Undissolved lumps in a spray tank would block the pump. A strainer in the outlet has to stop them. Heights are from the inside face of the outlet's cap.
- Stop anything over 2 mm; the pump's hose fitting has a 6 mm bore.
- It stands on the cap, goes in from below through a 32 mm hole and comes out with the cap for cleaning.
- The neck's end wall, 3 mm thick, must end up 2 mm above the cap, so that a 2.5 mm O-ring with a 37 mm bore is squeezed correctly between them.
- Four pegs on the cap, 2.8 mm across and 1.2 mm high, on a 17.1 mm radius, are to locate it.
- The tank should drain almost completely.
- Herbicides and fertiliser. 2,000 a year.

A flat screen in the outlet would clog under the first sediment, so the strainer is a cone that stands 36 mm up into the tank. It is 30 mm across at the foot, which clears the 32 mm hole, and 20 mm at the top.

Sixteen slots start 5 mm up, level with the top of the neck's end wall, so little liquid stays behind. They are 1 mm wide there and about 1.6 mm at the top, because of draft. Even at 1 mm they open 16 x 31 = 496 mm², some 17 times the fitting's bore, so it still flows when partly blocked.

The flange is 37 mm across, to fit inside the O-ring, and 2 mm thick, which sets the O-ring's squeeze. Four notches in its edge take the pegs.

It is moulded in polypropylene with a 1.6 mm wall. Ribs in the cavity shut against the conical core and leave the slots, so no slides are needed.

The part in CadQuery (millimetres):

```python
"""Strainer."""

import math
import cadquery as cq

DRAFT = 0.6
TANK_WALL = 3
OUTLET_HOLE = 32
CAP_GASKET = 3
CAP_SQUEEZE = 1
STRAINER_FLANGE, STRAINER_H, STRAINER_WALL, STRAINER_SLOTS = 37, 36, 1.6, 16
Y_SIDE = "XZ"  # sketches in x and z; it looks toward -y


def strainer_keys(d, height):
    return (
        cq.Workplane("XY")
        .polarArray(STRAINER_FLANGE / 2 - 1.4, 0, 360, 4)
        .circle(d / 2)
        .extrude(height)
    )


def strainer_cone(wall):
    return (
        cq.Workplane(Y_SIDE)
        .polyline([
            (0, 0),
            (OUTLET_HOLE / 2 - 1 - wall, 0),
            (OUTLET_HOLE / 2 - 6 - wall, STRAINER_H - wall),
            (0, STRAINER_H - wall),
        ])
        .close()
        .revolve(360, (0, 0), (0, 1))
    )


flange = CAP_GASKET - CAP_SQUEEZE
growth = 2 * STRAINER_H * math.tan(math.radians(DRAFT))
slot = (
    cq.Workplane("XY", origin=(OUTLET_HOLE / 2 - 3.5, 0, flange + TANK_WALL))
    .rect(9, 1)
    .workplane(offset=STRAINER_H)
    .rect(9 + growth, 1 + growth)
    .loft(ruled=True)
)

strainer = strainer_cone(0)
for i in range(STRAINER_SLOTS):
    strainer = strainer.cut(slot.rotate((0, 0, 0), (0, 0, 1), 10 + i * 360 / STRAINER_SLOTS))
strainer = (
    strainer
    .union(cq.Workplane("XY").circle(STRAINER_FLANGE / 2).extrude(flange))
    .cut(strainer_keys(3, flange))
    .cut(strainer_cone(STRAINER_WALL))
)

result = strainer
```
